The lower end of a vehicle's coil spring has to rest on its damper's rod. Heights are from the face of the nut below, on the rod's axis.

- Nut: M12 x 1.25, hexagon, 32 mm across the flats.
- Rod: 12 mm through this piece, with a 16 mm shoulder at 27 mm that clamps it down on the nut.
- Spring: 71 mm outside, 48 inside, its end at 22 mm. It must stay centred.
- Bump rubber: 40 mm across, resting at 27 mm round the rod.
- Worst load: 6.1 kN from the spring and 3.6 from the rubber.
- Beside a wheel, in mud and stones.
- 150 a year.

Spring, rubber and nut all share the rod's axis, so this is a lathe part. In 6061-T6 it stays light, and under spring and rubber it needs no more strength: 9.7 kN on the nut's face, about 764 mm², is 13 MPa.

The rod's shoulder presses far harder, as it bears on only 78 mm² round the bore. The usual 40 kN of an M12 x 1.25 thread in class 8.8 would be about 510 MPa there, and this metal yields at 276. So the nut, and the rod end that is locked against it from below, are tightened to 25 N m only, with thread locker: 10.4 kN, or 133 MPa.

The rim is 74 mm across and carries the full width of the wire. A spigot 47 mm across and 5 high stands inside the coil with 0.5 mm all round, and centres it. The spigot's top is also the seat for the rod's shoulder and the bump rubber. The bore is 12.5 mm.

Underneath, the body narrows from 74 to 46 mm in a cone. The load runs inward to the nut, so the metal is deep there and only 10 mm at the rim. A powder coat protects it, with the fits masked.

The part in build123d (millimetres):

```python
"""Spring seat. z = 0 is the face under the spring, 22 above the nut's face."""

import math
from build123d import *

PITCH = {3: 0.5, 4: 0.7, 5: 0.8, 6: 1, 8: 1.25, 10: 1.5, 12: 1.75, 14: 1.5, 16: 2, 20: 2.5}  # M14 is a fine thread, the others are coarse
CORE = {3: 2.5, 4: 3.3, 5: 4.2, 6: 5, 8: 6.8, 10: 8.5, 12: 10.2, 14: 12.5, 16: 14, 20: 17.5}
CLEAR = {3: 3.4, 4: 4.5, 5: 5.5, 6: 6.6, 8: 9, 10: 11, 12: 12.5, 16: 16.5}
SEAT_D = 74
SPRING_D = 71
SPRING_WIRE = 11.5


def drill(bores):
    cutters = []
    for b in bores:
        mouth = Plane(b.at, z_dir=b.along)
        if b.kind == "blind":
            cutters += [Solid.make_cylinder(b.d / 2, b.depth, mouth), Solid.make_cylinder(CORE[b.d] / 2, b.depth + 3 * PITCH[b.d], mouth)]
        else:
            cutters.append(Solid.make_cylinder(b.d / 2, b.depth + 1, mouth.offset(-1)))
        if b.kind == "stopped":
            cutters.append(Solid.make_cone(b.d / 2, 0, 0.3 * b.d, mouth.offset(b.depth)))
    add(cutters, mode=Mode.SUBTRACT)


def chamfered(contour):
    """(diameter, z) corners; a third number breaks that corner by so much."""
    out = []
    for k, (d, z, *c) in enumerate(contour):
        if not c:
            out.append((d, z))
            continue
        for other in (contour[k - 1], contour[(k + 1) % len(contour)]):
            run = math.hypot((other[0] - d) / 2, other[1] - z)
            out.append((d + (other[0] - d) * c[0] / run, z + (other[1] - z) * c[0] / run))
    return out


def half_section(contour):
    with BuildSketch(Plane.XZ) as section:
        Polygon(*[(d / 2, z) for d, z in chamfered(contour)], align=None)
    return section.sketch


SEAT_H = 22
SEAT_PILOT = 5
SEAT_SPIGOT = SPRING_D - 2 * SPRING_WIRE - 1
SPRING_SEAT = [(CLEAR[12], -SEAT_H), (46, -SEAT_H), (SEAT_D, -10), (SEAT_D, 0, 0.5), (SEAT_SPIGOT, 0), (SEAT_SPIGOT, SEAT_PILOT, 1), (CLEAR[12], SEAT_PILOT)]
contour = SPRING_SEAT
bores = ()

with BuildPart() as piece:
    revolve(half_section(contour), Axis.Z)
    if bores:
        drill(bores)

result = piece.part
```
